Motor leads leave a drone's hub through the open end of each arm tube. Something must shut that end against damp from the arm and hold the leads, so that a tug at the motor doesn't reach the plugs in the hub. The tube is 40 mm outside and 36 mm inside; its sawn end is the datum. In front of it the arm's clamp has a round opening, 38.4 mm across and 2 mm long. Four 4 mm leads pass level with the tube's axis, 5.4 and 12.6 mm to each side, and two 2 mm leads pass 8.5 mm above it, 9 mm to each side. The number is 6,000 a year.

Sealing calls for something elastic, so this is a pressed plug of EPDM. It is a cup rather than a solid disc: a 1.7 mm wall, 10 mm deep, bends enough to be pushed in by hand, and at 36.4 mm across it presses on the tube's 36 mm bore.

A 2.5 mm web at the cup's inner end carries the leads. Each hole is 0.3 mm smaller than its lead, so the rubber closes round it and keeps the damp out. It doesn't hold the lead against a tug: rubber of about 4 MPa modulus, stretched by 8%, presses with some 0.2 MPa on the 31 mm² of a power lead in the web, which at a friction of 0.5 holds about 3 N, where a hand easily pulls 50 N. So the hub's designer is asked for a stop, as a piece of its own: a 38 mm disc of 2 mm glass-fibre laminate on the flange's hub side, with 4.5 and 2.5 mm holes in line with the bush's, and a 2.5 mm cable tie drawn tight round each lead against it. Drawn to 40 N, a tie squeezes its lead with 2π × 40 = 250 N, which at a friction of 0.3 holds 75 N. The tube's end takes the pull through the flange: 50 N on the 116 mm² that bear there press the rubber in by 0.2 mm, and by some 0.4 mm beside an outer lead, so each power lead is tied with 0.5 mm of slack toward its plug. Only 10 mm lie between the disc and the plugs in the hub, and a plug needs 8 mm to come out, so the ties are drawn once the plugs are home, and cut before an arm is unplugged. Until disc and ties are fitted, a tug at the motor does reach the plugs. The six holes follow the leads' own spacing, so no lead is bent as it passes.

A flange 2 mm thick and 38 mm across stops the bush on the tube's end and fills the clamp's opening with 0.2 mm to spare all round. It also covers the sawn edge of the bore, which could otherwise chafe a lead.

CAD program (OpenSCAD, mm):

```openscad
/* Lead bush. Shuts the inner tube, whose sawn end is z = 0, and closes round the motor leads; x is up. The stop disc on its flange is a piece of its own. */

$fn = 96;

STRETCH = 0.4;  // how much wider than the tube's bore the plug is, and how much narrower than the clamp's opening its flange
INNER_BORE = 36;
CLAMP_EYE_D = 38.4;
BUSH_CUP = [2, 10, 1.7, 2.5];  // a lead bush's flange, depth, wall and web
LEAD_GRIP = 0.3;  // how much smaller than a lead its hole in that web is
XT60_Y = 9;
XT60_PITCH = 7.2;
WIRE_D = 4;
SIGNAL_D = 2;
SIGNAL_Z = 6.5;

flange = BUSH_CUP[0];
deep = BUSH_CUP[1];
wall = BUSH_CUP[2];
web = BUSH_CUP[3];
r = (INNER_BORE + STRETCH) / 2;
rim = (CLAMP_EYE_D - STRETCH) / 2;
eps = 0.01;

function xy(corner) = [corner[0], corner[1]];
function unit(v) = v / norm(v);

// The arc that rounds corner p between its neighbours a and b.
function arc(a, p, b, radius) =
    let (
        u = unit(a - p),
        v = unit(b - p),
        half = acos(u * v) / 2,
        centre = p + unit(u + v) * radius / sin(half),
        from = p + u * radius / tan(half) - centre,
        start = atan2(from[1], from[0]),
        sweep = -sign(cross(u, v)) * (180 - 2 * half),
        steps = ceil($fn / 4)
    )
    [for (i = [0:steps]) centre + radius * [cos(start + sweep * i / steps), sin(start + sweep * i / steps)]];

// A polygon through [x, y], or [x, y, radius] where the corner is rounded.
module outline(corners) {
    n = len(corners);
    polygon([
        for (i = [0:n - 1])
            each len(corners[i]) == 3
                ? arc(xy(corners[(i + n - 1) % n]), xy(corners[i]), xy(corners[(i + 1) % n]), corners[i][2])
                : [corners[i]]
    ]);
}

// A solid of revolution about Z through [radius, z].
module turned(corners) {
    rotate_extrude() outline(corners);
}

// Where the motor leads pass a lead bush: up, across, diameter.
lead_holes = concat(
    [for (y = [-XT60_Y, XT60_Y], pin = [-XT60_PITCH / 2, XT60_PITCH / 2]) [0, y + pin, WIRE_D]],
    [for (y = [-XT60_Y, XT60_Y]) [SIGNAL_Z + SIGNAL_D, y, SIGNAL_D]]
);

module bush() {
    difference() {
        turned([
            [r - wall, -flange, 1],
            [rim, -flange],
            [rim, 0],
            [r, 0],
            [r, deep - 1],
            [r - 1, deep],
            [0, deep],
            [0, deep - web],
            [r - wall - 0.1, deep - web, 1]
        ]);
        for (hole = lead_holes)
            translate([hole[0], hole[1], deep - web - eps])
                cylinder(h = web + 2 * eps, d = hole[2] - LEAD_GRIP);
    }
}

bush();
```
